Beside each swivelling drive of a parking vehicle, a sheet case fills the wheel arch so that no foot gets into the nip. This is the case's back and bottom, by which it hangs. Take the swivel axis and the floor as datum. The drive sweeps a radius of 257.5 mm. On the part's other side, the end wall of the vehicle's housing stands 265 mm along the rail from the axis. The rail that carries the part has its outer face 260 mm to the side of the axis, with two M6 threads 291 mm above the floor, 90 mm apart and centred 182 mm along the rail. The case's front, 2 mm sheet with a cheek bent back at each side, is welded to this part. On its inner face, between the bends, it is 100 mm wide at its lower edge, 74 mm above the floor and 295 mm to the side of the axis. It slopes back to 150 mm wide, 245 mm to the side, at a height of 161 mm. Where they meet the back, the cheeks measure 157 mm over their outer faces. A foot may press on the outer edge with 500 N. Water must not stay inside. The part must fit all four arches; 240 a year.

The back must pass just outside the drive's sweep, yet it hangs from a rail face farther out. So the part is one strip of 4 mm S235 with a joggle: two 30° bends carry the strap 19 mm outward to the rail. The back's inner face lies 241 mm from the axis and its near corner at a radius of 262 mm, which leaves 4 mm to the drive. Its far edge clears the housing by 3 mm.

At the bottom a 90° bend makes the sole. Back and sole stand proud of the front sheet's outer face, by only 1.4 mm at the back's sides and by 3 to 4 mm at the sole's sides and the lower edge, and that rim takes the weld. The sole has a 9 mm drain hole.

A foot on the outer edge acts 57 mm from the back: 500 N × 57 mm over the 120 mm wide strap is 89 MPa, well below yield. The outline is the same left and right, so one part serves every arch. Laser and press brake suit it, with 5 mm bend radii.

CAD program (build123d, mm):

```python
"""Drive case back. Back and sole of the case. They lie just outside the drive's sweep, and hang from the side rail by a joggled strap.
X runs along the rail, Y up and Z outward. The origin is in the middle of the back's inner face, level with the sole's top:
74 above the floor, 241 to the side of the swivel axis and 182 along the rail from it."""

from math import atan2, cos, degrees, hypot, radians, sin
from build123d import *

LEDGE_Z = 325
SHEET = 2
BEND_R = 2
TOP = LEDGE_Z - 2 * SHEET
SCREW_Y = 590
COWL_Y = 595
COWL_Z = 74
COWL_TOE = 100
COWL_W = 150
COWL_SLOPE = 100
COWL_LEAN = 30
COWL_DEPTH, COWL_H = COWL_SLOPE * sin(radians(COWL_LEAN)), COWL_SLOPE * cos(radians(COWL_LEAN))
SOLE_T, SOLE_R, SOLE_RIM = 4, 5, 5
STRAP_W, STRAP_JOGGLE, STRAP_PITCH, STRAP_EDGE = 120, 30, 90, 12
RAIL = (40, 60, 5)
RAIL_OUT = SCREW_Y + RAIL[0] / 2
CLEAR = {3: 3.4, 4: 4.5, 5: 5.5, 6: 6.6, 8: 9, 10: 11, 12: 13.5}
DOWN = (Align.CENTER, Align.CENTER, Align.MAX)
CUT = Mode.SUBTRACT
FRONT = Location(Plane.XZ)


def pair_of(pitch, z=0):
    return [Pos(i * pitch / 2, 0, z) for i in (-1, 1)]


STRAP_SCREWS = [Pos(0, TOP - RAIL[1] / 2 - COWL_Z) * p for p in pair_of(STRAP_PITCH, RAIL_OUT + SOLE_T - COWL_Y)]


def outline(points, radius=0):
    """A polygon, its corners rounded."""
    turning = sum(a[0] * b[1] - a[1] * b[0] for a, b in zip(points, [*points[1:], points[0]]))
    with BuildSketch() as sketch:
        Polygon(*(points if turning > 0 else points[::-1]), align=None)
        if radius:
            fillet(sketch.vertices(), radius)
    return sketch.sketch


def slab(length, width, radius=0):
    with BuildSketch() as sketch:
        RectangleRounded(length, width, radius) if radius else Rectangle(length, width)
    return sketch.sketch


def drill(places, d, depth):
    with Locations(*places):
        Cylinder(d / 2, depth, align=DOWN, mode=CUT)


def flange(flat, a, b, angle, shape, t=SHEET, radius=BEND_R):
    """A bend and its flange to the left of the edge a-b of the sheet that lies on flat. shape: a length, or an outline from a. Gives the flange's own flat."""
    length, radius = hypot(b[0] - a[0], b[1] - a[1]), max(radius, t)
    edge = flat * Pos(*a) * Rot(0, 0, degrees(atan2(b[1] - a[1], b[0] - a[0])))
    centre = Pos(0, 0, t + radius if angle > 0 else -radius)
    hinge = Axis((0, 0, 0), (angle, 0, 0)).located(edge * centre)
    revolve(edge * Pos(length / 2, 0, t / 2) * FRONT * slab(length, t), hinge, abs(angle))
    bent = edge * centre * Rot(angle, 0, 0) * centre.inverse()
    extrude(bent * outline(shape if isinstance(shape, list) else [(0, 0), (length, 0), (length, shape), (0, shape)]), t)
    return bent


half, toe, strap, top = COWL_W / 2 + SOLE_RIM, COWL_TOE / 2 + SOLE_RIM, STRAP_W / 2, COWL_H + 2 * SOLE_RIM
turn, radii, neck, reach = radians(STRAP_JOGGLE), 2 * SOLE_R + SOLE_T, top + half - strap, COWL_DEPTH + SOLE_RIM - SOLE_R
slope = (RAIL_OUT + SOLE_T - COWL_Y - radii * (1 - cos(turn))) / sin(turn)
with BuildPart() as part:
    side = [(half, SOLE_R), (half, top), (strap, neck)]
    extrude(outline([*side, *((-x, y) for x, y in side[::-1])]), SOLE_T)
    side = [(half, 0), (half, 1), (toe, reach)]
    sole = flange(Pos(), (half, SOLE_R), (-half, SOLE_R), 90, [(half + s * u, v) for s in (1, -1) for u, v in side[::s]], SOLE_T, SOLE_R)
    drill([sole * Pos(half, reach / 2, SOLE_T)], CLEAR[8], SOLE_T)  # drain
    ramp = flange(Pos(), (-strap, neck), (strap, neck), STRAP_JOGGLE, slope, SOLE_T, SOLE_R)
    flange(ramp, (0, slope), (STRAP_W, slope), -STRAP_JOGGLE, STRAP_SCREWS[0].position.Y + STRAP_EDGE - neck - radii * sin(turn) - slope * cos(turn), SOLE_T, SOLE_R)
    drill([p * Pos(0, 0, SOLE_T) for p in STRAP_SCREWS], CLEAR[6], SOLE_T)

result = part.part
```
